- Closes an unused cable port in the side of a small oil-filled plastic box under water.
- Port: 19 mm hole, the datum. The box has M3 threads at x = ±14 and y = -21, 0 and 21 round it.
- A 1 mm rubber sheet goes between; it is cut to this part's outline.
- The box's flat side reaches 26 mm to one side of the hole along x, 32 mm to the other, and 28 mm up and down.
- The oil stands at most 0.25 bar over the sea.
- The port may be opened again when the wiring changes.
- Four a year.

The pressure is small; what matters is that the plate squeezes the rubber evenly between its screws. A flat piece of 6061-T6, 2 mm thick, is enough. Even if the oil reached the screw rows, 28 mm apart, the stress would be about 0.5 × 0.025 × (28 / 2)² = 2.5 MPa.

The outline is 38 x 54 mm with 3 mm corners. That puts the screws 5 and 6 mm from the edges and stays within the box's flat side. The six holes are 3.4 mm, with play for threads that were drilled in plastic.

It is cut by laser with its holes in one go, then deburred and painted against the sea. It has no fold, boss or recess, so a spare can be cut from any offcut.

The part in CadQuery (millimetres):

```python
"""Pod plate."""

import cadquery as cq

POD_PORT = 68
POD_PLATE_SCREWS = [(y, z) for y in (54, 82) for z in (-21, 0, 21)]
COVER_T = 2
CLEAR = {2.5: 2.9, 3: 3.4, 4: 4.5, 5: 5.5, 6: 6.6, 8: 9}


def pod_cover(width, height, corner, screws, m, thickness):
    return (
        cq.Workplane("XY")
        .rect(width, height)
        .extrude(thickness)
        .edges("|Z")
        .fillet(corner)
        .faces(">Z")
        .workplane(origin=(0, 0, thickness))
        .pushPoints(screws)
        .hole(CLEAR[m])
    )


POD_PLATE_HOLES = [(y - POD_PORT, z) for y, z in POD_PLATE_SCREWS]
POD_PLATE = (38, 54, 3, POD_PLATE_HOLES, 3)

result = pod_cover(*POD_PLATE, COVER_T)
```
